- Job: piston rod of a small gripper that also turns its two jaw pinions. Datum: the plane of the pinion axes with the jaws parallel; y rearwards.
- Motion: 6.3 mm forwards and 0.4 mm back from there, 4 cycles a second.
- Pinions: one on each side, axes 5.5 mm from the rod's axis, 20 teeth, module 0.4, 20°, 2.9 mm wide.
- Guide: 4 mm hole, anodised, closed by a plug at y -7.8.
- Seal: from y 11.0 to 12.5, for a 4 mm rod. It may touch only plain surface.
- Piston: front at y 21.1, with a 4 mm socket 2 mm deep, then a blind M2.5 thread to 8.1 mm from its front.
- Loads: 50 N out and 42 N back; 125 N when a jaw is forced at rest.
- Greased, in compressed air that may be damp. 4,000 a year.

Teeth, guide and seal all want a hard, smooth surface, and damp air rules out plain steel. I turn the rod from 420 stainless, cut the teeth, harden it, and grind it to 3.95 mm.

The pinions' 4 mm pitch radius puts each rack's pitch line 1.5 mm from the axis. Tooth gaps at a pitch of 1.257 mm are cut on both sides, eight whole ones to a side, leaving a 2.0 mm core. Above and below, the round surface runs on unbroken and guides the rod. With both jaws loaded alike, the meshes' side forces cancel.

The last gap ends at y 9.3, or 9.7 with the rod fully back, so the seal never meets a tooth. The front end is at y -1.1 and stops 0.4 mm short of the plug.

At the rear, the full diameter enters the piston's socket and centres it, and an M2.5 stud 5.5 mm long pulls it tight. The thread relief of 1.9 mm is the thinnest section: 125 / 2.84 = 44 MPa.

The part in CadQuery (millimetres):

```python
"""Rack rod, along z, which is the brief's y."""

from math import pi, radians, tan
import cadquery as cq

SEAM = 9.5
PIVOT_X = 5.5
LEAD = 0.3  # lead-in chamfers
GUIDE_D = 4
MODULE, TEETH, PRESSURE_ANGLE, BACKLASH = 0.4, 20, 20, 0.02
PITCH_R, PITCH = MODULE * TEETH / 2, pi * MODULE
RACK_LINE = PIVOT_X - PITCH_R
RACK_GAPS = 9
RACK_FLATS, RACK_END = 2 * (RACK_LINE + MODULE), (RACK_GAPS - 2) * PITCH
OPEN_STROKE = 6.3
GLAND_L = 5
BUFFER_PROUD = 0.3
PISTON_Y = SEAM + GLAND_L + OPEN_STROKE + BUFFER_PROUD
SOCKET_DEPTH = 2
STUD_M = 2.5
STUD_L = 5.5
RELIEF_D, RELIEF_W = 1.9, 1.5
ROD_D, ROD_FRONT = 3.95, -1.1  # the guide's hard anodising takes half of the play
ROD_REAR = PISTON_Y + SOCKET_DEPTH


def half_section(*corners):
    """Half section of a round piece about z, from (diameter, z) corners."""
    return cq.Workplane("XZ").polyline([(d / 2, z) for d, z in corners]).close()


flank = tan(radians(PRESSURE_ANGLE))
root = RACK_LINE - 1.25 * MODULE
floor, mouth = ((PITCH / 2 + BACKLASH) / 2 + (x - RACK_LINE) * flank for x in (root, GUIDE_D / 2))
end = ROD_REAR + STUD_L
blank = half_section(
    (0, ROD_FRONT), (ROD_D - 2 * LEAD, ROD_FRONT), (ROD_D, ROD_FRONT + LEAD), (ROD_D, ROD_REAR - LEAD), (ROD_D - 2 * LEAD, ROD_REAR),
    (RELIEF_D, ROD_REAR), (RELIEF_D, ROD_REAR + RELIEF_W), (STUD_M, ROD_REAR + RELIEF_W), (STUD_M, end - LEAD), (STUD_M - 2 * LEAD, end), (0, end))
rod = blank.revolve(360, (0, 0), (0, 1))

# Flats and tooth gaps on both sides; above and below, the ground diameter runs unbroken through the guide
flat = (
    cq.Workplane("XZ")
    .moveTo(RACK_FLATS / 2, ROD_FRONT)
    .rect(MODULE, RACK_END - ROD_FRONT, centered=False)
    .extrude(ROD_D, both=True)
)
gaps = cq.Workplane("XZ")
for k in range(RACK_GAPS):
    z = (k - 1) * PITCH
    gaps = gaps.polyline([(root, z - floor), (GUIDE_D / 2, z - mouth), (GUIDE_D / 2, z + mouth), (root, z + floor)]).close()
rack = flat.union(gaps.extrude(ROD_D, both=True))

result = rod.cut(rack).cut(rack.mirror("YZ"))
```
